- Closes the gear train of a micro steering servo, carries the upper output bearing and holds the servo to the truck. Weight is welcome.
- Datum: output axis, seam z = 0, x toward the motor; case outline 15.2 x 8, x from -4 to 11.2.
- Truck: upright face at y = 4 behind the case, seat under the ear at z = 2.7; fixing hole 1.4 mm, along z, at (8.2, 6.35).
- Bush: 3 x 4 x 1.5, z = 6.35 to 7.85, loaded with 76 N at stall.
- Gears round the output: up to 6.15 across, top z = 5.7. A lug on the top one, radius 0.8 at 2.3 mm from the axis, reaches z = 6.25 and must be stopped 100 degrees either side of neutral, where it points to -x.
- Gear on the long pin (3.8, 0): 5.23 across up to z = 3.3, then 2.48 across up to z = 5.77.
- Body's locating spigot, 0.35 high: a belt round radii 3.14 at (0, 0), 1.69 at (7.9, -1.5) and (7.9, 1.7), and 1.61 at (6.58, 1.88). Beyond x = 8.3 it rises to z = 1.65. Gears anywhere within it reach z = 1.73.
- Pins: 0.78 at (3.8, 0) to z = 6.95, 0.48 at (6.58, 1.88) to z = 2.95.
- Two M1 screws from below at (-2.8, -2.8) and (10.3, 3.1), reaching z = 2.25 and 1.7.
- Annual need: 5,000.

Brass gives the weight, and milling lets one holding cut every seat that sets a gear centre. The gear room is three pockets, 1.81, 3.53 and 5.85 mm deep, each following the gears at that level; the first also fits the body's spigot, with 0.01 mm of play. Outside, the case steps down from 7.55 to 6.05 and 4.3 mm.

The bush is pressed up against a 0.3 mm shoulder inside a collar, so an upward pull on the shaft cannot push it out.

A curved groove 0.6 mm deep takes the lug; its ends are the hard stops.

The pins enter blind seats through funnels 0.5 mm wider than the pin holes in the body. The closed ends hold the pins down if their bond fails. The long pin's seat ends under the highest deck, which reaches out over it for that reason.

The ear is 1.6 mm thick and its right flank blends into the rear corner. Both M1 threads are blind, 2.75 mm deep, so grit has no way in there.

The model, in CadQuery:

```python
"""Gear cover."""

import math
import cadquery as cq

CASE_L, CASE_W, CORNER_R = 15.2, 8, 0.6
LEFT, RIGHT = -CASE_W / 2, CASE_L - CASE_W / 2
EDGE_R, BREAK = 0.25, 0.1  # rounded outer edges; chamfer at seams and mouths
ROOT_R = 0.25  # blend at the foot of terraces and collar, the smallest cutter corner
TOOL_R = 0.8  # blends between the ear and the case
PILOT_H = 0.35
LEAD_IN = 0.3
LOW_DECK, MID_DECK, TOP_DECK = 4.3, 6.05, 7.55
MID_NOSE, MID_NOSE_R = (5.6, 0.2), 1.8
TOP_NOSE, TOP_NOSE_R = (4, 0), 1.45
COLLAR_D, COLLAR_H = 4.7, 0.6
EAR_AT, EAR_R, EAR_FLANK, EAR_HOLE, EAR_SINK_D = (8.2, 6.35), 1.35, 22, 1.4, 1.7
EAR_T = 1.6
SCREW_D = 1
SCREW_PITCH = 0.25
FRONT_INSET = 1.2
REAR_INSET = 0.9
SCREW_TAP_DEPTH, SCREW_DRILL_DEPTH = 2.75, 3.5
SCREWS = [(LEFT + FRONT_INSET, FRONT_INSET - CASE_W / 2), (RIGHT - REAR_INSET, CASE_W / 2 - REAR_INSET)]
MESHES = [
    (0.12, 9, 24, 0.3, 0, 0.03),  # motor to gear 1
    (0.12, 10, 46, 0.35, 0, 0.03),  # gear 1 to gear 2
    (0.15, 11, 40, 0.4, 0, 0.025),  # gear 2 to gear 3
    (0.15, 17, 34, 0.45, 0.015, 0),  # gear 3 to gear 4
    (0.2, 10, 28, 0.3, 0.01, 0),  # gear 4 to the output
]
MAIN_CENTRES = 3.8  # of the last three meshes; the wheels' shift makes up the difference
CENTRES = [m * (z1 + z2) / 2 for m, z1, z2, *_ in MESHES[:2]] + [MAIN_CENTRES] * 3
LONG_PIN_D = 0.78
LONG_PIN_L = 7.25
LONG_BORE = 0.794
SHORT_PIN_D = 0.48
SHORT_PIN_L = 3.25
SHORT_BORE = 0.5
PIN_GLUE, PIN_FUNNEL = 0.02, 0.5  # pins are bonded in the body, and slide into the cover through a funnel so much wider
SPINDLE_D = 1.7
END_PLAY = 0.08  # of each stack: gear 1; gears 2 and 4; gear 3 and the output
GEARS = {
    1: (SHORT_BORE, (0.78, 1.28), (0.05, 0.78), (0, 1.38)),
    2: (LONG_BORE, (0.1, 0.55), (0.55, 1.6), (0, 1.65)),
    3: (SPINDLE_D, (0.7, 1.5), (1.5, 3.1), (0.7, 3.1)),
    4: (LONG_BORE, (1.65, 2.95), (2.95, 5.37), (1.65, 5.42)),
}
OUTPUT_GEAR = (3.1, 5.35)
MOTOR_AT = (7.2, 0)
DECK_T = 0.65


def polar(r, angle, origin=(0, 0)):
    return (origin[0] + r * math.cos(math.radians(angle)), origin[1] + r * math.sin(math.radians(angle)))


def bearing_to(a, b):
    return math.degrees(math.atan2(b[1] - a[1], b[0] - a[0]))


OUTPUT_AT, LONG_PIN_AT = (0, 0), (MAIN_CENTRES, 0)
SPAN = math.dist(LONG_PIN_AT, MOTOR_AT)
ZIGZAG = math.degrees(math.acos((SPAN**2 + CENTRES[1] ** 2 - CENTRES[0] ** 2) / (2 * SPAN * CENTRES[1])))
SHORT_PIN_AT = polar(CENTRES[1], bearing_to(LONG_PIN_AT, MOTOR_AT) + ZIGZAG, LONG_PIN_AT)
UPPER_BUSH, UPPER_WAY_D = (3, 4, 1.5), 3.3
SHOULDER_T = 0.3
UPPER_SEAT_Z = TOP_DECK + COLLAR_H - SHOULDER_T - UPPER_BUSH[2]
ROOM_R = 3.15
GEAR_ROOMS = [
    ([(OUTPUT_AT, ROOM_R), ((7.9, -1.5), 1.7), ((7.9, 1.7), 1.7), (SHORT_PIN_AT, 1.62)], PILOT_H + GEARS[1][3][1] + END_PLAY),
    ([(OUTPUT_AT, ROOM_R), (LONG_PIN_AT, 2.7)], PILOT_H + OUTPUT_GEAR[0] + END_PLAY),
    ([(OUTPUT_AT, ROOM_R), (LONG_PIN_AT, 1.33)], PILOT_H + GEARS[4][3][1] + END_PLAY),
]
ROOF_Z = GEAR_ROOMS[2][1]
PIN_ROOM = 0.05
PINS = [(LONG_PIN_AT, LONG_PIN_D, LONG_BORE, ROOF_Z, PILOT_H - DECK_T + LONG_PIN_L + PIN_ROOM),
        (SHORT_PIN_AT, SHORT_PIN_D, SHORT_BORE, GEAR_ROOMS[0][1], PILOT_H - DECK_T + SHORT_PIN_L + PIN_ROOM)]
STOP_ANGLE = 100
LUG_AT_R = 2.3
LUG_R = 0.8
LUG_PLAY = 0.05
STOP_GROOVE_H = 0.6

# A plan is a list of arcs (centre, radius, from angle, to angle), joined by straight lines.
# Hollow arcs have a negative radius.


def belt_round(circles):
    """The outline of a belt laid round circles that are listed anticlockwise."""
    normals = [bearing_to(a, b) - math.degrees(math.acos((ra - rb) / math.dist(a, b)))
               for (a, ra), (b, rb) in zip(circles, circles[1:] + circles[:1])]
    return [(centre, r, normals[k - 1], normals[k - 1] + (normals[k] - normals[k - 1]) % 360)
            for k, (centre, r) in enumerate(circles)]


def case_plan():
    x, y = RIGHT - CORNER_R, CASE_W / 2 - CORNER_R
    return [
        ((LEFT + CORNER_R, -y), CORNER_R, 180, 270),
        ((x, -y), CORNER_R, 270, 360),
        ((x, y), CORNER_R, 0, 90),
        ((LEFT + CORNER_R, y), CORNER_R, 90, 180),
    ]


def terrace_plan(nose, nose_r):
    """A terrace keeps the case's left corners, and runs from a circle round the output to its nose."""
    x, y = LEFT + CORNER_R, CASE_W / 2 - CORNER_R
    flank = [bearing_to(OUTPUT_AT, nose) + side * math.degrees(math.acos((CASE_W / 2 - nose_r) / math.hypot(*nose))) for side in (-1, 1)]
    return [
        ((x, -y), CORNER_R, 180, 270),
        (OUTPUT_AT, CASE_W / 2, -90, flank[0]),
        (nose, nose_r, flank[0], flank[1]),
        (OUTPUT_AT, CASE_W / 2, flank[1], 90),
        ((x, y), CORNER_R, 90, 180),
    ]


def eared_plan():
    """The case's outline with the mounting ear, whose right flank blends into the rear corner."""
    left, right = 180 - EAR_FLANK, EAR_FLANK  # normals of the flanks
    corner = (RIGHT - CORNER_R, CASE_W / 2 - CORNER_R)
    beyond = math.dist(corner, EAR_AT) * math.cos(math.radians(bearing_to(EAR_AT, corner) - right)) - EAR_R
    meet = right + math.degrees(math.acos((TOOL_R - beyond) / (TOOL_R + CORNER_R)))
    right_blend = polar(TOOL_R + CORNER_R, meet, corner)
    past = polar(EAR_R + TOOL_R, left, EAR_AT)
    left_blend = (past[0] - (past[1] - CASE_W / 2 - TOOL_R) * math.tan(math.radians(EAR_FLANK)), CASE_W / 2 + TOOL_R)
    front_left, front_right, _, rear_left = case_plan()
    return [
        front_left,
        front_right,
        (corner, CORNER_R, 0, meet),
        (right_blend, -TOOL_R, meet, right),
        (EAR_AT, EAR_R, right, left),
        (left_blend, -TOOL_R, left, 90),
        rear_left,
    ]


def stop_groove_plan():
    half = STOP_ANGLE - math.degrees(LUG_PLAY / LUG_AT_R)
    a, b = 180 - half, 180 + half
    r = LUG_R + LUG_PLAY
    return [
        (OUTPUT_AT, LUG_AT_R + r, a, b),
        (polar(LUG_AT_R, b), r, b, b + 180),
        (OUTPUT_AT, LUG_AT_R - r, b, a),
        (polar(LUG_AT_R, a), r, a + 180, a + 360),
    ]


def prism(plan, z0, z1):
    centre, r, a, _ = plan[0]
    at = polar(r, a, centre)
    path = cq.Workplane("XY", origin=(0, 0, z0)).moveTo(*at)
    for centre, r, a, b in plan:
        start, middle, end = [polar(r, angle, centre) for angle in (a, (a + b) / 2, b)]
        if math.dist(at, start) > 1e-6:
            path = path.lineTo(*start)
        path = path.threePointArc(middle, end)
        at = end
    return path.close().extrude(z1 - z0)


def drilled(d, depth):
    """A blind hole with its 118 degree point, along +z from the origin; without depth, a funnel."""
    return (
        cq.Workplane("XZ")
        .polyline([(0, -BREAK), (d / 2, -BREAK), (d / 2, depth), (0, depth + d / 2 / math.tan(math.radians(59)))])
        .close()
        .revolve(360, (0, 0, 0), (0, 1, 0))
    )


def deck(plan, z0, z1):
    return prism(plan, z0, z1).faces(">Z").edges().fillet(EDGE_R)


def foot_blend(plan, below, z):
    """The blend round the foot of an upright outline, where it stands on the flat of the deck below."""
    flat = [(centre, r - EDGE_R, a, b) for centre, r, a, b in below]
    return (
        cq.Workplane("XY", origin=(0, 0, z - ROOT_R))
        .box(2 * CASE_L, 2 * CASE_L, ROOT_R, centered=(True, True, False))
        .union(prism(plan, z, z + 2 * ROOT_R))
        .edges()
        .filter(lambda e: abs(e.Center().z - z) < 1e-5 and e.Length() < CASE_L + 1)
        .fillet(ROOT_R)
        .intersect(prism(flat, z - ROOT_R, z + 2 * ROOT_R))
    )


def make_gear_cover():
    mid, top = terrace_plan(MID_NOSE, MID_NOSE_R), terrace_plan(TOP_NOSE, TOP_NOSE_R)
    cover = (
        prism(case_plan(), 0, LOW_DECK - EAR_T)
        .faces("<Z").edges().chamfer(BREAK)
        .union(deck(eared_plan(), LOW_DECK - EAR_T, LOW_DECK))
        .union(deck(mid, LOW_DECK - 2 * EDGE_R, MID_DECK))
        .union(deck(top, MID_DECK - 2 * EDGE_R, TOP_DECK))
        .union(foot_blend(mid, eared_plan(), LOW_DECK))
        .union(foot_blend(top, mid, MID_DECK))
        .union(cq.Workplane("XY", origin=(0, 0, TOP_DECK)).circle(COLLAR_D / 2).extrude(COLLAR_H))
    )
    cover = (
        cover.edges("%CIRCLE")
        .filter(lambda e: abs(e.Center().z - TOP_DECK) < 1e-5 and abs(e.radius() - COLLAR_D / 2) < 1e-5)
        .fillet(ROOT_R)
        .faces(">Z").edges().chamfer(BREAK)
    )
    cover = (
        cover.copyWorkplane(cq.Workplane("XY", origin=(0, 0, LOW_DECK)))
        .pushPoints([EAR_AT])
        .cskHole(EAR_HOLE, EAR_SINK_D, 90, EAR_T)
    )
    # gear room, stop groove, bush seat, pin seats and screw holes
    for circles, depth in GEAR_ROOMS:
        cover = cover.cut(prism(belt_round(circles), 0, depth))
    cover = cover.cut(prism(stop_groove_plan(), ROOF_Z, ROOF_Z + STOP_GROOVE_H))
    for d, depth in ((UPPER_BUSH[1], UPPER_SEAT_Z + UPPER_BUSH[2]), (UPPER_WAY_D, TOP_DECK + COLLAR_H)):
        cover = cover.cut(cq.Workplane("XY").circle(d / 2).extrude(depth))
    cover = cover.cut(drilled(UPPER_BUSH[1] + LEAD_IN, 0).translate((0, 0, ROOF_Z)))
    for at, d, bore, mouth, end in PINS:
        cover = cover.cut(drilled(bore, end).translate((*at, 0)))
        cover = cover.cut(drilled(d + PIN_GLUE + PIN_FUNNEL, 0).translate((*at, mouth)))
    for at in SCREWS:
        cover = cover.cut(cq.Workplane("XY", origin=(*at, 0)).circle(SCREW_D / 2).extrude(SCREW_TAP_DEPTH))
        cover = cover.cut(drilled(SCREW_D - SCREW_PITCH, SCREW_DRILL_DEPTH).translate((*at, 0)))
    return cover


result = make_gear_cover()
```
